A robot's upper arm is a 108 mm aluminium tube with a 4 mm wall. This piece joins its lower end to the shoulder housing. Distances run from the spigot's seat in the housing, along the tube.

The housing offers a collar, 136 mm inside, 145 mm outside, 13 mm high. Through it go 18 countersunk M4 × 12 screws, 6 mm from the seat, heads 0.25 mm under the surface, every 20° from 10° with the first at 15°. A rubber band up to 148 mm across fills the space round the collar to 13.2 mm. The tube starts at 48 mm; its mouth is bored to 100.5 mm for a depth of 32 mm. A 4 × 6 mm pin goes through the tube's wall at 54 mm, at 180°.

Plugs and wires pass through. Peak bending 330 N m. 300 pieces a year.

The part has to bring 136 mm down to 108 mm within 48 mm and stay open inside, so it is a flared sleeve, turned from thick 6061-T6 tube.

The spigot is 135.9 mm across with an 8.25 mm wall. The M4 screws get 7.7 mm of thread and end about 0.5 mm short of the bore. The shoulder starts at 13.2 mm, where the band ends.

On the tube side, 30 mm goes in for bonding. The first 10 mm is a land of 100.45 mm that centres the tube; the rest is 100.2 mm, which leaves 0.15 mm of glue all round. The pin hole is drilled through the land, so the pin fixes the angle before the glue sets.

The bore is 94.2 mm at its narrowest. The thin section inside the tube's mouth sees about 15 MPa at 330 N m.

The model, in FreeCAD:

```python
"""Shoulder tube end."""

import math
import FreeCAD as App
import Part
from FreeCAD import Vector

BAND_T = 1.5
SLIDE_GAP = 1
SPIGOT_PLAY = 0.1
BOND = 0.05
ODD_SCREW = 5  # one screw of each coupling stands so many degrees off the pitch, so that it goes together one way only
PITCH = {2: 0.4, 2.5: 0.45, 3: 0.5, 4: 0.7, 5: 0.8, 6: 1, 8: 1.25, 10: 1.5, 12: 1.75, 16: 2}
SUNK = 0.25  # countersunk heads lie this far under a round face

d = 149  # housing
gap = 14  # from the output face to the shoulder of the next port
collar_wall = 4.5
coupling = (4, 12, 18, 6)  # its radial screws: size, length, count, height over the collar's root

port_d = d - 1
collar_d = port_d - 2 * BAND_T
collar = gap - SLIDE_GAP
spigot_d = collar_d - 2 * collar_wall

UPPER_TUBE = (108, 4)  # diameter, wall
LAP, LAP_PLAY, LAP_LAND, LAP_SKIM = 30, 0.3, 10, 0.5  # bonded length inside a tube; glue line; the land that centres it; bored out of the tube
LAP_PIN = (4, 6)  # clocks each end in its tube
LAP_PIN_ANGLE = 180
Z = Vector(0, 0, 1)


def section(*corners):
    """Half the section of a round piece, through corners (diameter, z); a third entry such as "C0.5" or "R6" chamfers or rounds that corner."""
    points = [Vector(c[0] / 2, 0, c[1]) for c in corners]
    ends = []  # where each corner begins and ends, and the edge between
    for i, corner in enumerate(corners):
        p = points[i]
        if len(corner) < 3:
            ends.append((p, p, None))
            continue
        back = (points[i - 1] - p).normalize()
        ahead = (points[(i + 1) % len(points)] - p).normalize()
        size = float(corner[2][1:])
        if corner[2][0] == "C":
            a, b = p + back * size, p + ahead * size
            edge = Part.LineSegment(a, b).toShape()
        else:
            half = back.getAngle(ahead) / 2
            a, b = p + back * (size / math.tan(half)), p + ahead * (size / math.tan(half))
            middle = p + (back + ahead).normalize() * (size / math.sin(half) - size)
            edge = Part.Arc(a, middle, b).toShape()
        ends.append((a, b, edge))
    edges = []
    for i, (a, b, edge) in enumerate(ends):
        edges.append(Part.LineSegment(ends[i - 1][1], a).toShape())
        if edge:
            edges.append(edge)
    return Part.Face(Part.Wire(edges))


def radial_hole(diameter, depth, r, z, angle):
    """A hole that runs inward from radius r."""
    hole = Part.makeCylinder(diameter / 2, depth, Vector(r, 0, z), Vector(-1, 0, 0))
    return hole.rotated(Vector(0, 0, 0), Z, angle)


m, screw_length, count, height = coupling
# How far a coupling screw reaches into a spigot, and 1.5 pitches more.
coupling_depth = screw_length + SUNK - collar_wall + 1.5 * PITCH[m]

(tube, wall), length = UPPER_TUBE, 48
lap_bore = tube - 2 * wall + LAP_SKIM
spigot, mouth = spigot_d - SPIGOT_PLAY, spigot_d - 2 * coupling_depth + 1
land, plug = lap_bore - BOND, lap_bore - LAP_PLAY
bore = plug - 6

end = section(
    (spigot, 0, "C0.6"),
    (spigot, collar + 0.2),
    (port_d, collar + 0.2),
    (port_d, collar + 3, "R3"),
    (tube, length - 5, "R6"),
    (tube, length),
    (land, length),
    (land, length + LAP_LAND),
    (plug, length + LAP_LAND + 1),
    (plug, length + LAP, "C1"),
    (bore, length + LAP, "C0.5"),
    (bore, length - 8),
    (mouth, collar + 1),
    (mouth, 0, "C0.5"),
).revolve(Vector(0, 0, 0), Z, 360)

# The coupling's radial screws. They keep 1.5 hole diameters from the collar's free edge.
angles = [360 * (k + 0.5) / count + ODD_SCREW * (k == 0) for k in range(count)]
holes = [radial_hole(m, collar_wall + coupling_depth + 1, collar_d / 2 - SUNK, height, angle) for angle in angles]

# The clocking pin ends just under the tube's skin.
holes.append(radial_hole(LAP_PIN[0], 2 * LAP_PIN[1], tube / 2 - SUNK, length + LAP_LAND - LAP_PIN[0], LAP_PIN_ANGLE))

result = end.cut(holes)
Part.show(result)
```
